This piece joins the hip bearings of a bed-top knee exerciser to its beam and closes the hip end from below. Measure x from the machine's hip end and y from its middle. The beam rests on its top face from x = 164 and has M4 threads at x = 179 and 229, y = ±20. Two bearing blocks stand on it, each held down by M4 screws from above at x = 59 and 93, y = ±40; their axis is 39 mm above the top face. A cover with M4 threads at (26, ±22) and (168, ±108) encloses it, with a half width inside of 65 mm at x = 30, 73 at x = 90 and 128 at x = 160, and ends at x = 187. The bearings push away from the beam with 1,100 N and down with 230 N, and the mattress may give no support. Only 7 mm lies between bed and beam, rubber feet included. It gets wet; 1,500 are needed a year.

The load bends the plate where it leaves the beam. At the first beam screws the moment is 1,100 N × 41 mm + 230 N × 103 mm = 69 N m. Just past them the plate narrows to a tongue 88 mm wide that runs under the beam to x = 250, and there, if the whole moment still acts, a 4 mm plate sees 69,000 N mm / (88 × 4² / 6 mm³) = about 290 MPa. At 3 mm it would be over 500, so I take 4 mm of S355, with a yield of 355 MPa, 1.2 times the stress. That leaves 3 mm for the feet.

A flat plate needs no bends: it is laser-cut, tapped and powder coated against wet. The four bearing holes are tapped M4 through the full 4 mm, so no nuts stand out below. The beam and cover holes are 4.5 mm clearance. The outline follows the cover, from about 120 mm wide near the hip end to about 264 mm near x = 185, which reaches the outer cover screws. The inner corner at the tongue has a 12 mm radius, because the stress is highest near it.

The model, in build123d:

```python
"""Hip pan."""

from math import radians, sin, tan
from build123d import *

HIP_X = 76
SIDES = (1, -1)  # near, far
CLEAR = {3: 3.4, 4: 4.5, 5: 5.5, 6: 6.6}
BEAM_X = 164
BEAM_LENGTH = 698
LAND_Y = 20
LAND_SCREWS = (15, 65)
HIP_PAN_THICK, HIP_PAN_TONGUE = 4, 250
HIP_PAN_EDGE = [(5, 59, 14), (40, 65, 60), (89, 68, 40), (160, 127, 60), (185, 133, 4), (185, 44, 12), (HIP_PAN_TONGUE, 44, 8)]
HIP_BOSSES = [(x, s * y) for x, y in ((26, 22), (168, 108)) for s in SIDES]
BLOCK_Y = 40
BLOCK_SCREW = 17


def chain(bends):
    """A face from (start, middle, end) of each arc, with straight lines between them."""
    edges, points = [], [p for bend in bends for p in bend]
    if sum(a.X * b.Y - a.Y * b.X for a, b in zip(points, points[1:] + points[:1])) < 0:
        bends = [bend[::-1] for bend in bends[::-1]]
    for (start, middle, end), following in zip(bends, bends[1:] + bends[:1]):
        if (end - start).length > 1e-6:
            edges.append(Edge.make_three_point_arc(start, middle, end))
        if (following[0] - end).length > 1e-6:
            edges.append(Edge.make_line(end, following[0]))
    return Face(Wire(edges))


def rounded(corners):
    """A polygon of (x, y) or (x, y, corner radius)."""
    points, bends = [Vector(c[0], c[1]) for c in corners], []
    for k, corner in enumerate(corners):
        radius = corner[2] if len(corner) > 2 else 0
        here = points[k]
        back, on = (points[k - 1] - here).normalized(), (points[(k + 1) % len(points)] - here).normalized()
        half = radians(back.get_angle(on)) / 2
        leg, rise = radius / tan(half), radius / sin(half) - radius
        bends.append((here + back * leg, here + (back + on).normalized() * rise if radius else here, here + on * leg))
    return chain(bends)


def both_halves(half):
    """The corners of an outline that is symmetric about y = 0."""
    return half + [(c[0], -c[1], *c[2:]) for c in reversed(half)]


LAND_PLACES = [(x, s * LAND_Y) for x in (*LAND_SCREWS, *(BEAM_LENGTH - x for x in LAND_SCREWS)) for s in SIDES]
HIP_PAN_SCREWS = [(BEAM_X + x, y) for x, y in LAND_PLACES[:4]] + HIP_BOSSES
BLOCK_PLACES = [(HIP_X + k * BLOCK_SCREW, -s * BLOCK_Y) for s in SIDES for k in SIDES]

with BuildPart() as pan:
    extrude(rounded(both_halves(HIP_PAN_EDGE)), HIP_PAN_THICK)
    for places, d in ((HIP_PAN_SCREWS, CLEAR[4]), (BLOCK_PLACES, 4)):
        with Locations(places):
            Hole(d / 2)

result = pan.part
```
